A hydraulic motor drives one track of a small crawler through a single spur pair. Design the pinion on the motor's shaft.

Datum: the gearcase's centre plane, measured along the shaft.
- The mating wheel has 65 teeth, module 2.5, 20 degrees, and lies from 22 to 48 mm. Centres are 117.5 mm apart.
- The motor shaft has an ISO 14 spline, 6 × 21 × 25, from 21 mm to a 30 mm shoulder at 50 mm. The spline runs out over its last 6 mm.
- A 32 mm washer and an M8 bolt close the shaft's end.
- The pinion enters the case with the motor, through a bore of 82.55 mm.
- Torque up to 169 N m, both ways, at about 67 rpm, in oil.
- 400 a year.

Centres and module fix the count: 2 × 117.5 / 2.5 − 65 = 29 teeth. The tip diameter is 77.5 mm, so the pinion passes the motor's bore with 2.5 mm all round.

The tooth force is 169 / 0.03625 = 4.66 kN. Contact stress is about 475 × √(4,660 / (26 × 72.5) × 94/65) = 900 MPa, too much for soft teeth. I therefore choose 16MnCr5, turned, broached, hobbed, case-hardened and ground.

The teeth run from 20 to 50 mm, 2 mm beyond the wheel at each end, so small errors along the shaft cost no contact width. The pinion stands 1 mm proud of the shaft's end, so the washer clamps it against the shoulder. At the shoulder end the bore opens to 25.5 mm for 6 mm, to clear the spline's run-out. The blank is a plain cylinder without a hub.

The model, in CadQuery:

```python
"""Motor pinion."""

import math
import cadquery as cq


def polar(at, radius, angle):
    return (at[0] + radius * math.cos(math.radians(angle)), at[1] + radius * math.sin(math.radians(angle)))


SPLINES, SPLINE_TEETH = {25: (21, 5), 30: (26, 6), 34: (28, 7)}, 6  # ISO 14 by outside diameter: root diameter, width of a tooth
SPLINE_RUN_OUT = 6
MODULE, BACKLASH = 2.5, 0.2
TRAVEL_TEETH = (29, 65)
PINION_X = (20, 50)


def turned_bore(root, relief, z0, z1, edge=0.5):
    """The bore with its run-out relief, with a lead-in on every corner."""
    step = z1 - SPLINE_RUN_OUT
    points = [
        (0, z0),
        (root / 2 + edge, z0),
        (root / 2, z0 + edge),
        (root / 2, step - edge),
        (root / 2 + edge, step),
        (relief / 2, step),
        (relief / 2, z1 - edge),
        (relief / 2 + edge, z1),
        (0, z1),
    ]
    return cq.Workplane("XZ").polyline(points).close().revolve(360, (0, 0), (0, 1))


def spline_bore(size, z0, z1):
    """The grooves cut by the broach."""
    _, width = SPLINES[size]
    limit = cq.Workplane("XY", origin=(0, 0, z0)).circle(size / 2 + 0.15).extrude(z1 - z0)
    return (
        cq.Workplane("XY", origin=(0, 0, z0))
        .polarArray(size / 2, 180 / SPLINE_TEETH, 360, SPLINE_TEETH)
        .rect(size / 2, width)
        .extrude(z1 - z0)
        .intersect(limit)
    )


def gear_teeth(teeth, z):
    """Involute spur teeth, 20 degrees, with a tooth on +x."""
    pitch = MODULE * teeth / 2
    base, tip, root = pitch * math.cos(math.radians(20)), pitch + MODULE, pitch - 1.25 * MODULE

    def involute(r):
        a = math.acos(min(base / r, 1))
        return math.degrees(math.tan(a) - a)

    def half(r):
        return math.degrees((math.pi * MODULE - BACKLASH * 2) / 4 / pitch) + involute(pitch) - involute(r)

    start = root + 0.3 * MODULE
    flank = [(root, half(root) + math.degrees((0.25 if teeth < 40 else 0.12) * MODULE / root)), *[(r, half(r)) for r in (start, (start + tip) / 2, tip)]]
    profile = cq.Workplane("XY", origin=(0, 0, z))
    for k in range(teeth):
        ahead, behind = [[polar((0, 0), r, 360 * k / teeth + s * a) for r, a in flank] for s in (-1, 1)]
        profile = profile.lineTo(*ahead[0]) if k else profile.moveTo(*ahead[0])
        profile = (
            profile.lineTo(*ahead[1])
            .threePointArc(ahead[2], ahead[3])
            .lineTo(*behind[3])
            .threePointArc(behind[2], behind[1])
            .lineTo(*behind[0])
        )
    return profile.close()


result = (
    gear_teeth(TRAVEL_TEETH[0], PINION_X[0])
    .extrude(PINION_X[1] - PINION_X[0])
    .cut(turned_bore(SPLINES[25][0], 25.5, *PINION_X))
    .cut(spline_bore(25, *PINION_X))
)
```
